Mains switchgear in our chiller needs an enclosure of its own between the cold tank and the rear panel. Datum: top of the shelf it stands on, at the rear panel's inner face; x to the right, as seen from the chiller's front, from the middle of the shelf's four nuts, y forward, z up.

- Shelf: M4 nuts at x ±50 and ±150, y 41.8; a cable hole at (20, 58.8).
- Rear panel: closes the box, with a soft foam strip 6 thick that should be squeezed by a third. A cable gland enters at x -120, z 55.
- Tank foam: begins at y 97.6.
- Switchgear: on a 35 mm rail, 320 long and 7.5 high, at z 175, with M4 screws at x ±153. Units are 84 high and stand up to 58 off the rail, but for breaker and fuse, which pass through a window in the panel.
- Signal cables leave through the -x side at z 215.

It must keep out drips and alcohol vapour, and be earthed.

The rear panel serves as the lid, so this is an open tray: 340 wide, 250 high and 73.8 deep, in 2 mm DC01. It is laser-cut, folded and powder-coated. The walls meet at the corners and are welded shut there, as an open corner would let vapour in.

The rim ends 4 mm from the panel and so sinks 2 mm into the 6 mm strip. Rail and the 58 mm units take 65.5 of the 71.8 mm inside, and the closed side stays almost 20 mm clear of the tank's foam.

At 340 mm the width just takes the 320 mm rail. The rail sits above the middle, which leaves about 130 mm under the units for the mains cable and its wiring.

Rail screws go into clinch nuts, since the back can't be reached once the box stands. Four 4.5 mm holes in the bottom meet the shelf's nuts. Two 20 mm holes take grommets for the cables, and a 5 mm hole the earth stud.

Grommets alone would let vapour in: their 16 mm bores stay open round the cables, by about 90 mm² in the bottom and 170 mm² in the side. So both bores are filled with neutral-cure silicone, round and between the cables, once these are drawn in and before the rear panel closes the box. Acetic-cure silicone would corrode the copper. Whoever changes a cable later has to cut it free and fill the bore again.

The model, in OpenSCAD:

```openscad
// Switch box. The origin is the middle of the closed side's outer face, with x as in the brief,
// y up and z forward, so the box opens toward -z. The brief's datum lies at (0, -125, -77.8).

$fn = 96;

HALF_D = 365;
SHEET = 1.2;
BASE_T = 3;
Z_TANK_SHELF = 815;
M4_CLEAR = 4.5;
M4_CLINCH = 5.4;
STUD_D = 5;
WELD_PLAY = 0.15;
BOX_X = -80;
BOX_Y = 286;
BOX_W = 340;
BOX_H = 250;
BOX_T = 2;
BOX_SEAL = 4;
Z_RAIL = 990;
BOX_SCREWS = [for (x = [-150, -50, 50, 150]) [BOX_X + x, BOX_Y + 36]];
DIN_SCREW_X = 153;
LOOM = [-60, 305];
SIGNALS = [325, 1030];
CABLE_HOLE = 20;  // for a grommet, whose bore is filled with silicone round the cables
BOX_EARTH = [-160, 900];
BOTH = [-1, 1];
eps = 0.01;

low = -BOX_H / 2;
middle = Z_TANK_SHELF - low;
depth = HALF_D - SHEET - BOX_SEAL - BOX_Y;
plate_w = BOX_W - 4 * BOX_T;
plate_h = BOX_H - 4 * BOX_T;

// The sheet bent down from an edge along y of a plate under z = 0, with an inside radius of t.
// It goes out along +x and reaches t into the plate.
module flange(length, t, depth) {
    step = 360 / $fn;
    rotate([90, 0, 0])
        linear_extrude(length, center = true)
            polygon(concat(
                [[t, -depth], [2 * t, -depth]],
                [for (a = [0 : step : 90]) [2 * t * cos(a), 2 * t * sin(a) - 2 * t]],
                [[-t, 0], [-t, -t]],
                [for (a = [90 : -step : 0]) [t * cos(a), t * sin(a) - 2 * t]]
            ));
}

// A plate under z = 0 with its cut-outs.
module pierced(t) {
    difference() {
        translate([-plate_w / 2, -plate_h / 2, -t])
            cube([plate_w, plate_h, t]);
        for (s = BOTH)
            translate([s * DIN_SCREW_X, Z_RAIL - middle, -t - eps])
                cylinder(d = M4_CLINCH, h = t + 2 * eps);
        translate([BOX_EARTH[0] - BOX_X, BOX_EARTH[1] - middle, -t - eps])
            cylinder(d = STUD_D, h = t + 2 * eps);
    }
}

// A side wall below the bends, centred on x and y.
module wall(x, y) {
    translate([-x / 2, -y / 2, -depth])
        cube([x, y, depth - 2 * BOX_T]);
}

module drill(d) {
    cylinder(d = d, h = 4 * BASE_T, center = true);
}

difference() {
    union() {
        pierced(BOX_T);
        for (turn = [0, 180]) {
            rotate(turn)
                translate([plate_w / 2, 0, 0])
                    flange(plate_h, BOX_T, depth);
            rotate(turn + 90)
                translate([plate_h / 2, 0, 0])
                    flange(plate_w, BOX_T, depth);
        }
        for (s = BOTH) {
            translate([0, s * (BOX_H - BOX_T) / 2, 0])
                wall(BOX_W, BOX_T);
            translate([s * (BOX_W - BOX_T) / 2, 0, 0])
                wall(BOX_T, BOX_H - 2 * (BOX_T + WELD_PLAY));
        }
    }
    for (p = BOX_SCREWS)
        translate([p[0] - BOX_X, low, BOX_Y - p[1]])
            rotate([90, 0, 0])
                drill(M4_CLEAR);
    translate([LOOM[0] - BOX_X, low, BOX_Y - LOOM[1]])
        rotate([90, 0, 0])
            drill(CABLE_HOLE);
    translate([-BOX_W / 2, SIGNALS[1] - middle, BOX_Y - SIGNALS[0]])
        rotate([0, 90, 0])
            drill(CABLE_HOLE);
}
```
